- Ties the fixed ring of a small strain wave gear to a robot joint's housing, and holds the motor shaft's front bearing.
- Datum: the housing's web face. Forward is toward the gear.
- Housing: 53 mm register, 2.5 mm deep; eight M3 on a 64 mm circle, 6° either side of 0°, 90°, 180° and 270°; two 4 mm pins at 45° and 225°. Bore round the plate: 73 mm.
- Gear ring: 50 mm outside, back face 4.5 mm forward, eight M3 on 44 mm.
- Bearing: 26 × 5 mm, from 2.5 mm forward to 2.5 mm behind. It takes thrust both ways; a 2 mm retainer ring with four M2 on 32.4 mm clamps it from the gear side.
- Eight screws with 5.5 mm heads pass on 64 mm, at 22.5° and every 45°. Once seated, their heads turn past 8.5 mm forward.
- Motor: windings, 37.6 mm inside and 46.8 mm outside, from 3 mm behind; a 28 mm collar on the shaft from 4 mm behind.
- 30 N m peak.
- 6,000 a year.

Gear ring, bearing and housing register must share one axis, so I turn all three seats in a single plate of 6061-T6. The gear ring drops into a 50 mm recess 2 mm deep, and a 52.97 mm spigot enters the housing.

The bearing ends 0.5 mm behind the spigot, so its seat runs on into a short nose there. The nose ends in a 1 mm shoulder with a 23 mm hole. The seat is 4.75 ±0.05 mm long, shorter than the bearing, for the retainer to clamp it. A normal-class bearing may be 0.12 mm under its nominal width, and in a 4.95 mm seat a 4.88 mm one would sit 0.07 mm loose and shift under thrust. In this seat the retainer nips every bearing, by 0.08 to 0.3 mm.

Eight notches, 13 mm wide, open the rim for the passing screws. The M3 threads and the pins stand on the solid lands between them. If the screws slip, 30 N m puts 30 / 0.032 / 2 = 470 N on each pin, about 21 MPa on the 5.5 mm of pin in the plate. The gear ring's screw heads are sunk below the back face.

The part in CadQuery (millimetres):

```python
"""Small gear plate. The housing's web face is at z = 31, and forward is toward -z."""

import math
import cadquery as cq

SLIP = 0.03
EDGE = 0.3
CLEARANCE = {2: 2.4, 2.5: 2.9, 3: 3.4, 4: 4.5, 8: 9}
COUNTERBORE = {2: 4.3, 2.5: 5, 3: 6, 4: 7.5, 8: 16.5}  # M8 with an ISO 7089 washer
PIN = 4
PIN_ANGLES = (45, 225)
PILOT_HEIGHT = 2
NOTCH_RADIUS = 4
RETAINER, RETAINER_NIP, RETAINER_THREAD, RETAINER_SCREW, RETAINER_ANGLES = 2, 0.25, 2, 5, (0, 90, 180, 270)  # the nip, +-0.05, outdoes a bearing 0.12 under its nominal width


class Joint:
    """A joint unit's levels, from its coupling face (z = 0) toward its cap. The branch points along +x."""

    def __init__(s):
        s.spline_holes = [(k + 0.5) * 360 / s.spline_count for k in range(s.spline_count)]
        s.windows = [s.first_window + k * 360 / s.count for k in range(s.count)]
        s.z_roller = s.flange + s.brim
        s.z_heads = s.z_roller + s.roller_width
        s.z_spline = s.z_heads + 1
        s.z_plate = s.z_spline + s.spline_width
        s.z_web = s.z_plate + s.plate
        s.z_spline_screw = s.z_web + PILOT_HEIGHT - s.screw - 0.3
        s.z_front_bearing = s.z_plate + s.bearing_setback
        s.z_retainer = s.z_front_bearing - RETAINER
        s.retainer_circle = s.bearing_d + 6.4


class Small(Joint):
    circle, count, screw = 64, 8, 3  # coupling
    first_window, notch = 22.5, 13
    plate_screw, plate_circle, plate_screws = 3, 64, [a + b for a in (0, 90, 180, 270) for b in (-6, 6)]
    flange = 3
    teeth_d, brim, spline_d, spline_width, spline_circle, spline_count = 35.6, 2.5, 50, 6, 44, 8
    roller_width = 14
    plate, plate_d, register, bearing_setback = 4.5, 71.5, 53, 2
    bearing_d, bearing_width = 26, 5


def on_circle(radius, angle):
    return (radius * math.cos(math.radians(angle)), radius * math.sin(math.radians(angle)))


def section(*corners):
    """Half section of a round piece, from corners (diameter, z). A third figure chamfers the corner."""
    points = []
    for i, (d, z, *size) in enumerate(corners):
        corner = cq.Vector(d / 2, z, 0)
        if size:
            for near in (corners[i - 1], corners[(i + 1) % len(corners)]):
                side = cq.Vector(near[0] / 2, near[1], 0) - corner
                points.append((corner + side.normalized() * size[0]).toTuple()[:2])
        else:
            points.append((d / 2, z))
    return cq.Workplane("XZ").polyline(points).close()


def holes(z, d, depth, circle, angles):
    """Cutters for holes that go down from the level z."""
    return (
        cq.Workplane("XY", origin=(0, 0, z))
        .pushPoints([on_circle(circle / 2, a) for a in angles])
        .circle(d / 2)
        .extrude(-depth)
    )


def gear_plate_section(s):
    front, back, register = s.z_plate - PILOT_HEIGHT, s.z_web + PILOT_HEIGHT, s.register - SLIP
    mouth, shoulder, recess = s.z_front_bearing + RETAINER_NIP, s.z_front_bearing + s.bearing_width, s.teeth_d + 3
    return section((s.bearing_d, mouth, EDGE), (recess, mouth), (recess, s.z_plate), (s.spline_d, s.z_plate), (s.spline_d, front, EDGE), (s.plate_d, front, EDGE),
                   (s.plate_d, s.z_web, EDGE), (register, s.z_web), (register, back, EDGE), (s.bearing_d + 3.6, back), (s.bearing_d + 3.6, shoulder + 1),
                   (s.bearing_d - 3, shoulder + 1), (s.bearing_d - 3, shoulder), (s.bearing_d, shoulder))


s = Small()

front, back = s.z_plate - PILOT_HEIGHT, s.z_web + PILOT_HEIGHT
part = gear_plate_section(s).revolve(360, (0, 0, 0), (0, 1, 0))

# Notches that open outward
notch = (
    cq.Workplane("XY", origin=(s.circle / 2 - NOTCH_RADIUS, 0, front))
    .box(30, s.notch, s.z_web - front, centered=(False, True, False))
    .edges("|Z")
    .fillet(NOTCH_RADIUS)
)
for angle in s.windows:
    part = part.cut(notch.rotate((0, 0, 0), (0, 0, 1), angle))

result = (
    part
    .cut(holes(s.z_web, s.plate_screw, s.z_web - front, s.plate_circle, s.plate_screws))
    .cut(holes(back, CLEARANCE[RETAINER_THREAD], back - s.z_plate, s.retainer_circle, RETAINER_ANGLES))
    .cut(holes(s.z_retainer + RETAINER_SCREW + 5, COUNTERBORE[RETAINER_THREAD], 5, s.retainer_circle, RETAINER_ANGLES))
    .cut(holes(s.z_web, PIN, s.z_web - front, s.circle, PIN_ANGLES))
    .cut(holes(back, CLEARANCE[s.screw], back - s.z_plate, s.spline_circle, s.spline_holes))
    .cut(holes(back, COUNTERBORE[s.screw], back - s.z_spline_screw, s.spline_circle, s.spline_holes))
)
```
